On the wooden frame of an outdoor door, this piece holds up the wire staple that a padlock passes through. With its centre on the frame's face as datum, the staple's two 6 mm legs stand 12.5 mm either side along the strap's direction; the closed strap lies on top, 39.5 mm wide, with a centred slot 36 mm long and 8.5 mm wide, and keeps its full width to 20.8 mm beyond the centre. The staple can be pulled straight off the frame with 500 N, no fixing may show beside the strap or through its slot, the underside must seat flat, and we need 200,000 a year.

The underside has to stay flat, yet the staple must be anchored there. So the two 6.2 mm leg holes are countersunk from below to 8.4 mm, and the legs are riveted flush into them.

The plate is 2 mm 304 strip, pierced, coined and blanked in a progressive die. It measures 39 × 45 mm with 3.5 mm corners, so the 39.5 mm strap covers its width.

Four 4 mm countersunk wood screws hold it, on a pitch of 22 mm across and 32 mm along. Their 8 mm seats start 7 mm from the centre line, outside the slot's 4.25 mm half-width, and end 20 mm from the centre, under the strap's full width.

Each leg pulls with 250 N between two screws 22 mm apart: 250 × 22 / 4 over a section of 9.4 mm³ gives 146 MPa, under the strip's 215 MPa yield.

The part in OpenSCAD (millimetres):

```openscad
// Staple plate. Origin in the middle of the mounting face.

$fn = 96;

SHEET = 2; // thickness of the strip
SCREW_D = 5.2; // 90 degree seats for 4 mm countersunk wood screws (DIN 7997)
SINK_D = 8;
LEG_PITCH = 25;
PLATE_W = 39;
PLATE_L = 45;
PLATE_R = 3.5;
PLATE_HOLES = [22, 32]; // pitch across and along
LEG_HOLE_D = 6.2; // the legs fill their holes and end in flush 90 degree rivet heads
RIVET_D = 8.4;

eps = 0.01;

// Through hole along +z with a 90 degree seat that opens at z = 0
module csk_hole(d, sink_d) {
    rotate_extrude()
        polygon([
            [0, -eps],
            [sink_d / 2 + eps, -eps],
            [d / 2, (sink_d - d) / 2],
            [d / 2, SHEET + eps],
            [0, SHEET + eps]
        ]);
}

module plate() {
    difference() {
        linear_extrude(SHEET)
            offset(r = PLATE_R)
                square([PLATE_W - 2 * PLATE_R, PLATE_L - 2 * PLATE_R], center = true);

        for (x = [-1, 1], y = [-1, 1])
            translate([x * PLATE_HOLES[0] / 2, y * PLATE_HOLES[1] / 2, SHEET])
                mirror([0, 0, 1])
                    csk_hole(SCREW_D, SINK_D);

        for (y = [-1, 1])
            translate([0, y * LEG_PITCH / 2, 0])
                csk_hole(LEG_HOLE_D, RIVET_D);
    }
}

plate();
```
